In a jaw crusher, each main bearing sits in a cast steel housing welded into a 50 mm side wall of S355. The housing is 150 mm wide and overhangs the wall's outer face by 50 mm. This part supports that overhang from below and leads its load into the wall.

- It lies on a line through the shaft's axis, 35 degrees from plumb. Two are needed per bearing, one leaning forward and one back.
- On that line the housing's underside leaves the wall's face 339 mm from the axis. It slopes outward and up at 45 degrees to the housing's outer face.
- A flush weld, 20 mm wide, runs in the wall's face just below the housing and must stay clear.
- Load: 0.67 MN per bearing at 250 rpm. A third may rest on the overhang, shared by four supports: 56 kN each.
- A wheel turns 180 mm outside the wall.
- 160 a year.

The load comes 250 times a minute, so the end of the rib matters as much as its strength. Where a stiff rib stops suddenly on a wall, the weld's toe is the likely place for a crack. I therefore let it run out thin: it is 50 mm deep under the housing and tapers to 15 mm at its tail, 330 mm down the wall.

It is flame cut from 40 mm S355 and welded in as cut. The top edge is cut at 45 degrees to lie along the housing's underside, and the 50 mm depth brings the rib flush with the housing's outer face.

A 25 mm radius at the inner corner clears the 20 mm weld between housing and wall. The rib is weakest there, with 25 × 40 mm left, and 56 000 N / 1000 mm² gives 56 MPa. That is well under the yield strength, but a load that comes 250 times a minute is judged by fatigue. A clean flame-cut edge stands a range of about 90 MPa without end, a weld's toe only about 50 MPa. So the toes of the welds that end at this radius must be ground smooth, as at the tail. That gains about 30%, to 65 MPa, which leaves a narrow margin over the 56 MPa.

The part in build123d (millimetres):

```python
"""Saddle rib. The origin is its inner corner, where the housing's underside leaves the wall's face; x points out from the wall, y down along it."""

import math
from build123d import *

def tan(angle):
    return math.tan(math.radians(angle))


PLATE_T = 40
GUSSET_TOE, GUSSET_TIP, GUSSET_SNIPE = 55, 40, 55
SADDLE_RIB = (50, 330)
FAN_TIP, FAN_SNIPE = 15, 25                 # they run out thin, where their welds' toes are ground
CUT = Mode.SUBTRACT


def gusset(width, height, tip=GUSSET_TIP, snipe=GUSSET_SNIPE, lean=0):
    """A gusset with its inner corner sniped to clear the weld; lean closes that corner from square."""
    toe = width * tan(lean)
    with BuildPart() as plate:
        with BuildSketch():
            Polygon((0, 0), (width, toe), (width, max(toe, 0) + GUSSET_TOE), (tip, height), (0, height), align=None)
            Circle(snipe, mode=CUT)
        extrude(amount=PLATE_T)
    return plate.part


result = gusset(*SADDLE_RIB, FAN_TIP, FAN_SNIPE, lean=-45)
```
